The shaft of a direct-drive servo motor carries rotor, brake and resolver. Stations are behind the mounting face.

- Output: 24 k6, from -50 to 0 mm, with a key 8 x 7 x 40 mm and an M8 centre thread.
- A rubber lip seal for 28 mm runs at 7 mm.
- Bearings: 30 mm bore from 13 to 29 mm; 20 mm bore from 189 to 203 mm, held both ways on the shaft.
- Rotor core: 35.06 mm bore, 41 to 161 mm, with a tongue 4.9 mm wide reaching 2.5 mm into the shaft; a 4 mm balance ring at each end.
- Brake hub: 25 mm bore, 167 to 183 mm, key 8 x 7 x 14 mm; it must slide 1 mm forward for adjustment.
- Resolver rotor: 12.7 mm bore, 24 mm long from 210 mm, clamped against a shoulder.
- Loads: 60 Nm peak, and 1000 N across at -25 mm. 3000 rpm, about 110 °C. 400 a year.

Stress is modest. With only the 20 mm core under the output keyway counted, 60 Nm gives 38 MPa; 1000 N bends the shaft with 20 MPa at the first shoulder. C45 is enough, and it can be hardened where the seal lip runs.

The shaft is turned from bar. Its diameters fall from a 40 mm collar toward both ends, so every part slides on from its own side. The collar backs the front bearing and, on its other face, the balance ring and core.

Bearings, core and resolver must run true to each other, so all seats are ground between the centres in both ends. Undercuts 2 mm wide at the shoulders let the wheel run out. The seal's land needs none, since the lip runs 5 mm short of its shoulder. The 25 mm brake seat does: without one the wheel would leave stock just behind 166 mm, where the hub must slide. Its undercut is 0.3 mm deep and only 1.5 mm wide, from 166 to 167.5 mm, because the brake key's keyway begins at 168 mm.

The core's keyway is 5 mm wide and 3 mm deep, 0.5 mm deeper than the tongue. The 35 mm seat stops at 166 mm, which, with that undercut, gives the brake hub its 1 mm. A circlip groove holds the rear bearing, and an M12 x 1 thread takes the resolver's nut.

The model, in CadQuery:

```python
"""Shaft."""

import math
import cadquery as cq

PLAY = 0.03  # off the seats of brake hub and resolver rotor
BEARING_PRESS = 0.01  # k5 and k6 on the shaft
LEAD_IN = 0.5
SEAL_LEAD_IN = 0.8
DRILL_POINT = 140
PITCH = {2.5: 0.45, 3: 0.5, 4: 0.7, 5: 0.8, 8: 1.25}
TAP_DRILL = {2.5: 2.05, 3: 2.5, 4: 3.3, 5: 4.2, 8: 6.8}
FLANGE_T = 14
HOUSING_L = 179
SHIELD_T = 10
SHIELD_BOSS_H = 4
STACK_AT = 41
CORE_SEAT_D = 35
TONGUE_W = 5
CORE_KEYWAY_DEPTH = 3
BALANCE_T = 4
SHAFT_END_D, SHAFT_END_L = 24, 50
END_M, END_THREAD_L = 8, 22
CENTRE_MOUTH, CENTRE_BORE, CENTRE_DEPTH = 12.2, 8.4, 6  # DIN 332 D M8
TAIL_CENTRE = 4  # across its cone of 60 degrees
KEY_W = 8
KEYWAY_DEPTH = 4
KEY_PRESS = 0.03  # P9
OUTPUT_KEY_L, BRAKE_KEY_L = 40, 14
SEAL = (28, 47, 7)  # DIN 3760
SEAL_LAND_END = 12
COLLAR_D = 40
UNDERCUT_W, UNDERCUT_DEPTH = 2, 0.3
BRAKE_UNDERCUT_W = 1.5  # ends short of the brake key's keyway
NUT_M = 12
NUT_PITCH = 1
NUT_H = 6
THREAD_RELIEF_D = 10.4
LOCK_WASHER = (13, 18, 1)
FRONT_BEARING, REAR_BEARING = (30, 62, 16, 40.3), (20, 47, 14, 28.6)
FRONT_BEARING_AT, REAR_BEARING_AT = 13, 189
REAR_CIRCLIP, CIRCLIP_PLAY = (20, 19, 1.2), 0.1
BRAKE_HUB_AT = 167
BRAKE_HUB_L = 16
BRAKE_SEAT_D = 25
HUB_ADJUST = 1  # the hub slides this far on its key to set the gap, and two set screws lock it
RESOLVER_ROTOR_L = 24
RESOLVER_SEAT_D = 12.7
CARRIER_FLOOR = 3
SHIELD_AT = FLANGE_T + HOUSING_L
FLANGE_HUB_END = FRONT_BEARING_AT + FRONT_BEARING[2]
COLLAR_END = STACK_AT - BALANCE_T
SHIELD_BACK = SHIELD_T + SHIELD_BOSS_H
CARRIER_AT = SHIELD_AT + SHIELD_BACK
REAR_BEARING_END = REAR_BEARING_AT + REAR_BEARING[2]
RESOLVER_AT = CARRIER_AT + CARRIER_FLOOR
NUT_AT = RESOLVER_AT + RESOLVER_ROTOR_L + LOCK_WASHER[2]
SHAFT_TAIL = NUT_AT + NUT_H + NUT_PITCH
OUTPUT_KEY_AT, BRAKE_KEY_AT = -SHAFT_END_L / 2, BRAKE_HUB_AT + BRAKE_HUB_L / 2


def chamfered(rows):
    """A turned outline as (radius, z), its corners broken."""
    points = [cq.Vector(row[0] / 2, row[1]) for row in rows]
    out = []
    for k, (row, point) in enumerate(zip(rows, points)):
        if len(row) == 2:
            out.append(point)
        else:
            out += [point + (points[k + step] - point).normalized() * row[2] for step in (-1, 1)]
    return [(point.x, point.y) for point in out]


def turned(points):
    """The solid turned about Z from an outline of (radius, z)."""
    return cq.Workplane("XZ").polyline(points).close().revolve(360, (0, 0, 0), (0, 1, 0))


def ring_groove(outer_d, root_d, start, width):
    return (cq.Workplane("XY", origin=(0, 0, start))
            .circle(outer_d / 2).circle(root_d / 2).extrude(width))


def shaft_steps(stock=0.0):
    """Diameter and end of each step; stock lies on those that are ground."""
    return [(SHAFT_END_D + BEARING_PRESS + stock, 0), (SEAL[0] + stock, SEAL_LAND_END),
            (FRONT_BEARING[0] + BEARING_PRESS + stock, FLANGE_HUB_END), (COLLAR_D, COLLAR_END),
            (CORE_SEAT_D + stock, BRAKE_HUB_AT - HUB_ADJUST), (BRAKE_SEAT_D - PLAY + stock, REAR_BEARING_AT),
            (REAR_BEARING[0] + BEARING_PRESS + stock, RESOLVER_AT), (RESOLVER_SEAT_D - PLAY + stock, NUT_AT - UNDERCUT_W),
            (NUT_M, SHAFT_TAIL)]


def shaft_outside(stock=0.0):
    steps = [(0, -SHAFT_END_L), *shaft_steps(stock), (0, SHAFT_TAIL)]
    rows = [steps[0]]
    for (d, z), (following, _) in zip(steps, steps[1:]):
        lead = (SEAL_LEAD_IN if z <= 0 or z == SHAFT_TAIL else LEAD_IN,) if abs(d - following) > 1 else ()
        rows += [(d, z), (following, z, *lead)] if following > d else [(d, z, *lead), (following, z)]
    return rows[1:]


SHAFT_GROOVES = [  # outside, root, start, width
    (SHAFT_END_D, SHAFT_END_D - 2 * UNDERCUT_DEPTH, -UNDERCUT_W, UNDERCUT_W),
    (FRONT_BEARING[0], FRONT_BEARING[0] - 2 * UNDERCUT_DEPTH, FLANGE_HUB_END - UNDERCUT_W, UNDERCUT_W),
    (CORE_SEAT_D, CORE_SEAT_D - 2 * UNDERCUT_DEPTH, COLLAR_END, UNDERCUT_W),
    (BRAKE_SEAT_D, BRAKE_SEAT_D - 2 * UNDERCUT_DEPTH, BRAKE_HUB_AT - HUB_ADJUST, BRAKE_UNDERCUT_W),
    (REAR_BEARING[0], REAR_BEARING[0] - 2 * UNDERCUT_DEPTH, REAR_BEARING_AT, UNDERCUT_W),
    (REAR_CIRCLIP[0], REAR_CIRCLIP[1], REAR_BEARING_END, REAR_CIRCLIP[2] + CIRCLIP_PLAY),
    (RESOLVER_SEAT_D, RESOLVER_SEAT_D - 2 * UNDERCUT_DEPTH, RESOLVER_AT, UNDERCUT_W),
    (NUT_M, THREAD_RELIEF_D, NUT_AT - UNDERCUT_W, UNDERCUT_W)]
CORE_KEYWAY_L = BRAKE_HUB_AT - STACK_AT + TONGUE_W
KEYWAYS = [  # seat, middle, length, width, depth
    (SHAFT_END_D, OUTPUT_KEY_AT, OUTPUT_KEY_L, KEY_W - KEY_PRESS, KEYWAY_DEPTH),
    (CORE_SEAT_D, (STACK_AT + BRAKE_HUB_AT) / 2, CORE_KEYWAY_L, TONGUE_W, CORE_KEYWAY_DEPTH),
    (BRAKE_SEAT_D, BRAKE_KEY_AT, BRAKE_KEY_L, KEY_W - KEY_PRESS, KEYWAY_DEPTH)]


def centre_depth(mouth):
    """To the point of a centre's cone of 60 degrees."""
    return mouth / 2 / math.tan(math.radians(30))


def end_hole():
    """The tapped centre hole in the output end."""
    drill_r = TAP_DRILL[END_M] / 2
    drill_depth = END_THREAD_L + 2 * PITCH[END_M]
    outline = [  # radius, depth
        (0, 0),
        (CENTRE_MOUTH / 2, 0),
        (CENTRE_BORE / 2, centre_depth(CENTRE_MOUTH) - centre_depth(CENTRE_BORE)),
        (CENTRE_BORE / 2, CENTRE_DEPTH),
        (END_M / 2, CENTRE_DEPTH),
        (END_M / 2, END_THREAD_L),
        (drill_r, END_THREAD_L),
        (drill_r, drill_depth),
        (0, drill_depth + drill_r / math.tan(math.radians(DRILL_POINT / 2)))]
    return turned([(r, depth - SHAFT_END_L) for r, depth in outline])


shaft = turned(chamfered(shaft_outside()))
for d, *groove in SHAFT_GROOVES:
    shaft = shaft.cut(ring_groove(d + 1, *groove))
for d, middle, length, width, depth in KEYWAYS:
    seat = cq.Plane(origin=(0, d / 2 - depth, middle), xDir=(0, 0, 1), normal=(0, 1, 0))
    shaft = shaft.cut(cq.Workplane(seat).slot2D(length, width).extrude(depth + 1))
shaft = shaft.cut(end_hole())
shaft = shaft.cut(turned([(0, SHAFT_TAIL), (TAIL_CENTRE / 2, SHAFT_TAIL),
                          (0, SHAFT_TAIL - centre_depth(TAIL_CENTRE))]))

result = shaft
```
